A small round filter housing, two polypropylene halves already welded together 1.2 mm deep round a 27.4 mm seat, needs a coloured rim that shows the filter type at arm's length, gives the fingers a hold and helps keep the halves together when 15 bar at 45 °C pushes them apart with 884 N. Measured from the housing's front face, its edge is 32.0 mm across at the face and 31.9 mm at 4.2 mm down, then slopes in to 28.6 mm at 5.7 mm and steps to a flat back at 6.2 mm, with 0.3 mm radii at the corners; the middle 24 mm of the front must stay visible, and the finished filter goes into a 38 mm blister pocket, 2,000,000 times a year.

A ring that hooks over both edges can't be slipped on, so I injection-mould it round the housing. Red polypropylene fuses to the polypropylene halves, and the ring then carries load as well as colour.

The front lip is 0.8 mm thick and reaches in to 25.9 mm at the face, which leaves the 24 mm view clear. The back lip follows the sloping edge at a little over 0.8 mm and ends flush with the flat back, so the mould can shut on a flat land there. Bevels front and back keep the wall fairly even, at roughly 0.8 to 1.2 mm.

Outside it is 34.2 mm across and 7.0 mm high. The side is hollowed by 0.2 mm, which takes two slides in the mould. At that waist 0.94 mm is left, or 97 mm² all round: 884 N gives 9 MPa. The front lip's shear is 11 MPa, its warm limit, and it bends sooner: with the push only 0.5 mm in from its root, 884 N gives 41 MPa, about twice what warm polypropylene bears. So the weld must carry the load, and the ring only helps. Over its 103 mm² the weld sees 8.6 MPa in shear, which leaves little for a poor one: burst-test welded housings at 45 °C before the ring goes into production.

The part in OpenSCAD (millimetres):

```openscad
// Ring, about the z axis, front up: the housing's front face is at z = 3.8 (TOP), its flat back at z = -2.4 (BOTTOM).

$fn = 180;

DRAFT_ANGLE = 1;
DRAFT = tan(DRAFT_ANGLE);
BLEND = 0.3;
HOUSING_D = 32.0;
TOP = 3.8;
BOTTOM = -2.4;
// the housing's flat back steps up by BACK_STEP at BACK_D, then slopes to its edge at HEEL_Z
BACK_D = 28.6;
BACK_STEP = 0.5;
HEEL_Z = -0.4;
RING_D = 34.2;
OPENING_D = 26.1;
OPENING_FLOOR_D = 25.9;
LIP = 0.8;
LIP_EDGE = 0.15;
BEVEL = 0.9;
SIDE_H = 4.2;
WAIST = 0.2;
RING_BACK_D = 30.0;  // where the back bevel ends
RING_TOP = TOP + LIP;
SIDE_TOP = RING_TOP - BEVEL;
SIDE_BOTTOM = SIDE_TOP - SIDE_H;
MIDDLE = SIDE_TOP - SIDE_H / 2;

// [r, z] on the housing's drafted edge, which runs over both halves.
function edge(z) = [HOUSING_D / 2 - (TOP - z) * DRAFT, z];

// Corners [r, z] of the housing's sloping back edge, which the ring's back lip covers.
heel = [
    edge(HEEL_Z),
    [BACK_D / 2, BOTTOM + BACK_STEP],
    [BACK_D / 2 - BACK_STEP * DRAFT, BOTTOM]
];

function unit(v) = v / norm(v);

// Arc of the given radius that rounds corner b between its neighbours a and c.
function fillet(a, b, c, radius, steps = 12) =
    let (
        u = unit(a - b),
        v = unit(c - b),
        w = unit(u + v),
        half = acos(u * v) / 2,
        centre = b + w * radius / sin(half),
        middle = atan2(-w[1], -w[0]),
        sweep = sign(cross(-w, u)) * (90 - half)
    )
    [for (i = [0 : steps])
        let (t = middle + sweep * (1 - 2 * i / steps))
        centre + radius * [cos(t), sin(t)]];

// Arc from the side's bottom to its top, WAIST deep at the middle.
function hollow_side(steps = 24) =
    let (
        radius = (pow(SIDE_H / 2, 2) + WAIST * WAIST) / (2 * WAIST),
        half = asin(SIDE_H / 2 / radius)
    )
    [for (i = [0 : steps])
        let (t = 180 + half * (1 - 2 * i / steps))
        [r - WAIST + radius, MIDDLE] + radius * [cos(t), sin(t)]];

r = RING_D / 2;
opening = [OPENING_D / 2, RING_TOP];
opening_floor = [OPENING_FLOOR_D / 2, TOP];
bevel_top = [r - BEVEL, RING_TOP];

module profile() {
    polygon(concat(
        hollow_side(),
        [bevel_top],
        fillet(bevel_top, opening, opening_floor, LIP_EDGE),
        [opening_floor],
        fillet(opening_floor, edge(TOP), heel[0], BLEND),
        fillet(edge(TOP), heel[0], heel[1], BLEND),
        fillet(heel[0], heel[1], heel[2], BLEND),
        [heel[2], [RING_BACK_D / 2, BOTTOM]]  // back lip and bevel
    ));
}

rotate_extrude() profile();
```
